- Anchors a breaker's closing toggle until a trip shaft lets it go.
- Places are forward/up from the latch's pivot, at rest.
- Pivot: 10 mm pin, with 8.4 mm between its spacers.
- Toggle: two links, 9 mm apart, on an 8 mm pin at 8.2/-42.2. They push forward with about 0.64 kN, 1.3 kN in a short circuit (estimates to be tested), at a lever of 41.3 mm.
- Trip shaft: 12 mm, half round, at 37.3/-44.4, 58 mm from the pivot. The latch meets its round side after 1.2° of free swing and must press toward its axis. Once the shaft has turned, anything within 58.2 mm of the pivot passes, and the latch swings 44° forward.
- Rest stop: 10 mm bar at -8.7/-26.1.
- Return spring: from a 4 mm post at -13.8/19.7 to 33/18.
- 3,000 operations without regreasing. Quantity 1,500 a year.

One flat plate, 8 mm thick, fits between the spacers and the links and joins all the points in the brief. It is laser cut, and its pivot and link holes are reamed.

The nose's working face lies on a line through the pivot. After the 1.2° of play it is tangent to the trip shaft, so it presses toward the shaft's axis and does not turn it. The nose reaches 57.9 mm, 0.3 mm inside the room that the turned shaft leaves. Behind its working edge the end falls back another 0.5 mm.

In a short circuit the nose carries 1.3 kN x 41.3 / 57.7 = 0.93 kN. Over 8 mm of width on a 6 mm radius, the contact pressure is √(116 x 115,000 / (π x 6)) = 840 MPa. Mild steel would dent, so the plate is 16MnCr5 with its nose case hardened and ground; the rest stays tough.

That pressure needs 0.09 mm of face on each side of the contact line, which lies √(58² - 6²) = 57.69 mm from the pivot. A nose of 57.7 mm would end 0.01 mm past the line, and its edge would take the load at a clearly higher pressure. At 57.9 mm the nose has 0.21 mm of face there.

The arm is 17 mm wide, which puts its edge on the rest stop.

CAD program (CadQuery, mm):

```python
"""Trip latch."""

import math
import cadquery as cq


def polar(centre, radius, angle):
    return (centre[0] + radius * math.cos(math.radians(angle)), centre[1] + radius * math.sin(math.radians(angle)))


def heading(a, b):
    return math.degrees(math.atan2(b[1] - a[1], b[0] - a[0]))


def seen_from(origin, point):
    return (point[0] - origin[0], point[1] - origin[1])


def knee(a, reach_a, b, reach_b, side):
    """Where two links from a and b meet: left of the line from a to b for side 1, right for -1."""
    span = math.dist(a, b)
    return polar(a, reach_a, heading(a, b) + side * math.degrees(math.acos((reach_a**2 + span**2 - reach_b**2) / (2 * reach_a * span))))


O = (0, 0)
LATCH = (362, 225)
LATCH_ARM = 43
LATCH_ANGLE = -79
LATCH_PLAY = 1.2  # from its stop to the trip shaft, which needs this room to turn back
LATCH_PIN = polar(LATCH, LATCH_ARM, LATCH_ANGLE)
LATCH_POST = polar(LATCH, 24, 125)
TRIP_REACH = 58
TRIP_ANGLE = -50
TRIP_D = 12
TRIP_SHAFT = polar(LATCH, TRIP_REACH, TRIP_ANGLE)
LATCH_REACH = TRIP_REACH - 0.1  # 0.2 past the line where it meets the trip shaft, which keeps the load off its edge
LATCH_FACE = heading(LATCH, knee(LATCH, LATCH_REACH, TRIP_SHAFT, TRIP_D / 2, -1)) - LATCH_PLAY


def disc(point, d):
    return cq.Workplane("YZ").moveTo(*point).circle(d / 2).extrude(4, both=True)


def arm(a, radius_a, b, radius_b):
    """Two eyes and the tangents between them."""
    way, spread = heading(a, b), math.degrees(math.acos((radius_a - radius_b) / math.dist(a, b)))
    tip = [polar(b, radius_b, way + k) for k in (-spread, 0, spread)]
    heel = [polar(a, radius_a, way + k) for k in (spread, 180, -spread)]
    return (
        cq.Workplane("YZ")
        .moveTo(*tip[0])
        .threePointArc(tip[1], tip[2])
        .lineTo(*heel[0])
        .threePointArc(heel[1], heel[2])
        .close()
        .extrude(4, both=True)
    )


pin, post = seen_from(LATCH, LATCH_PIN), seen_from(LATCH, LATCH_POST)
nose = (
    cq.Workplane("YZ")
    .polyline([O, pin, polar(O, LATCH_REACH - 0.5, LATCH_FACE - 9), polar(O, LATCH_REACH, LATCH_FACE)])
    .close()
    .extrude(4, both=True)
)

result = (
    disc(O, 22)
    .union(arm(O, 8.5, pin, 8.5))
    .union(arm(O, 7, post, 5))
    .union(nose)
    .cut(disc(O, 10))
    .cut(disc(pin, 8))
    .cut(disc(post, 4))
)
```
